One shaft, lying along a gas turbine engine in an oil-wet case, drives the fuel pump and the oil pump and turns at 11,690 rpm. Measured rearwards from the point where its axis meets that of the upright drive shaft, a 10 × 26 × 8 ball bearing stands at x = -27 to -19 and a 12 × 28 × 8 one at 45 to 53; a 30-tooth bevel wheel with an 18 mm hub must have its back at 25 and its toe at 9.7, and its bore is 11.98 mm for the rear 6 mm, then 12.4 mm with a flat 5.05 mm from the axis. To each side, 51 mm away, a 50-tooth pump gear of module 1.5 and 20° has its teeth at x = 27 to 37 and takes up to 2.2 N m at 4,210 rpm; the shaft must stay between x = -29 and 53.5, and 24 are needed a year.

A centre distance of 51 mm at module 1.5 leaves 2 × 51 / 1.5 - 50 = 18 teeth for the pinion. I cut it in one with the shaft, because its front face at x = 25 is then the shoulder that places the bevel wheel. The teeth run from 25 to 40 and cover the pump gears on both sides.

The torque is small: 2 × 2.2 × 18 / 50 = 1.6 N m. Even reckoned as a 10.8 mm round, which is what its undercut leaves, the flatted part sees only 16 × 1,600 / (π × 10.8³) = 6 MPa of shear from it. Wear decides instead, as the teeth meet at 16.5 m/s. So the shaft is turned and hobbed from 20MnCr5, case-hardened, and ground.

The wheel comes on from the front. The shaft is therefore 11.8 mm there and 12 mm only from x = 10, where the wheel sits. The flat, 5 mm from the axis, runs right up to the front bearing's shoulder, or the wheel's flatted bore could not pass. Behind the teeth, 16 mm gives the rear bearing its shoulder.

Three corners need more than a plain step. At x = 9 the wheel's 11.98 mm bore would scrape on a square step up to 12 mm, so a taper 1 mm long leads it up. At x = 25 grinding into a plain corner leaves a radius that would hold the wheel's sharp bore off its shoulder, so the seat ends in an undercut, 1.5 mm wide and 0.2 mm deep; the other 4.5 mm of the wheel's ground bore still centre it. The front bearing wants a shoulder of 12 mm, and the 11.8 mm one, less its 0.3 mm lead-in, offers a face of only 11.2 mm. It therefore stands back at x = -17, with the same undercut, and a hardened washer of 10.1 × 14 × 2 mm goes between, put on after the wheel. At 14 mm the washer stays clear of the bearing's cage and outer ring, and at 2 mm it reaches past the undercut, so that the journal centres it.

The model, in CadQuery:

```python
"""Accessory shaft."""

from math import acos, cos, pi, radians, sin, tan
import cadquery as cq

SMALL_GRIP = 0.008  # bearing journals, k5
LEAD_IN = 0.3
DRIVE_BALL = (12, 28, 8)
DRIVE_NOSE_BALL = (10, 26, 8)
WHEEL_BACK = 25
DRIVE_D = 12
DRIVE_FLAT = 5
PUMP_MODULE = 1.5
PUMP_PINION = 18
PUMP_PRESSURE = 20
PUMP_THINNER = 0.1
PUMP_FRONT = 40
DRIVE_CASE_REAR = 45
DRIVE_NOSE_X = -19
NOSE_WASHER = 2  # thickness of the hardened washer, 10.1 x 14, behind the front bearing
NOSE_SHOULDER = DRIVE_NOSE_X + NOSE_WASHER
UNDERCUT = (1.5, 0.2)  # width and depth, where a ground seat ends at a shoulder
STEP_TAPER = 1  # length; leads the bevel wheel's bore up to its seat


def flank(module, teeth, root, tip, pressure, thinner):
    """Radius and half tooth angle at the root, and at three points of the involute."""
    pitch = module * teeth / 2
    base = pitch * cos(radians(pressure))

    def half(r):
        roll = acos(min(base / r, 1))
        return (pi * module / 2 - thinner) / (2 * pitch) + tan(radians(pressure)) - radians(pressure) - tan(roll) + roll

    start = max(base, root + 0.25 * module)
    return [(r, half(r)) for r in (root, start, (start + tip) / 2, tip)]


def toothed(sketch, points, teeth):
    """Draws all teeth of a wheel from one flank; a tooth stands on the plane's y."""
    def spot(k, index, side):
        r, half = points[index]
        angle = pi / 2 + 2 * pi * k / teeth + side * half
        return r * cos(angle), r * sin(angle)

    sketch = sketch.moveTo(*spot(0, 0, -1))
    for k in range(teeth):
        sketch = (
            sketch.lineTo(*spot(k, 1, -1))
            .threePointArc(spot(k, 2, -1), spot(k, 3, -1))
            .lineTo(*spot(k, 3, 1))
            .threePointArc(spot(k, 2, 1), spot(k, 1, 1))
            .lineTo(*spot(k, 0, 1))
            .lineTo(*spot(k + 1, 0, -1))
        )
    return sketch.close()


def steps(start, sizes, lead=LEAD_IN, taper=STEP_TAPER):
    """A shaft from (diameter, end) steps, with a lead-in at each corner that stands out by more than the lead-in's size.

    A lower step up becomes a taper.
    """
    radii = [0, *(d / 2 for d, _ in sizes), 0]
    ends = [start, *(end for _, end in sizes)]
    section = []
    for before, r, after, x0, x1 in zip(radii, radii[1:], radii[2:], ends, ends[1:]):
        section += [(x0, r - lead), (x0 + lead, r)] if r - before > lead else [(x0 + taper if r > before else x0, r)]
        section += [(x1 - lead, r), (x1, r - lead)] if r - after > lead else [(x1, r)]
    return [(ends[0], 0), *section, (ends[-1], 0)]


ACCESSORY_SHAFT = steps(DRIVE_NOSE_X - DRIVE_NOSE_BALL[2], [
    (DRIVE_NOSE_BALL[0] + SMALL_GRIP, NOSE_SHOULDER - UNDERCUT[0]),
    (DRIVE_NOSE_BALL[0] - 2 * UNDERCUT[1], NOSE_SHOULDER),
    (DRIVE_D - 0.2, 9),
    (DRIVE_D, WHEEL_BACK - UNDERCUT[0]),
    (DRIVE_D - 2 * UNDERCUT[1], WHEEL_BACK),
    (PUMP_MODULE * (PUMP_PINION + 2), PUMP_FRONT),
    (16, DRIVE_CASE_REAR),
    (DRIVE_BALL[0] + SMALL_GRIP, DRIVE_CASE_REAR + DRIVE_BALL[2]),
])

shaft = cq.Workplane("XY").polyline(ACCESSORY_SHAFT).close().revolve(360, (0, 0, 0), (1, 0, 0))

# The gaps between the teeth
pitch_r = PUMP_MODULE * PUMP_PINION / 2
tooth_flank = flank(PUMP_MODULE, PUMP_PINION, pitch_r - 1.25 * PUMP_MODULE, pitch_r + 1.1 * PUMP_MODULE,
                    PUMP_PRESSURE, PUMP_THINNER)
blank = cq.Workplane("YZ", origin=(WHEEL_BACK, 0, 0)).circle(PUMP_MODULE * (PUMP_PINION + 2) / 2 + 1)
gaps = toothed(blank, tooth_flank, PUMP_PINION).extrude(PUMP_FRONT - WHEEL_BACK)

# The drive flat
flat = cq.Workplane("XY", origin=(NOSE_SHOULDER, DRIVE_FLAT, 0)).box(
    WHEEL_BACK - NOSE_SHOULDER, DRIVE_D - DRIVE_FLAT, 2 * DRIVE_D, centered=(False, False, True))

result = shaft.cut(gaps).cut(flat)
```
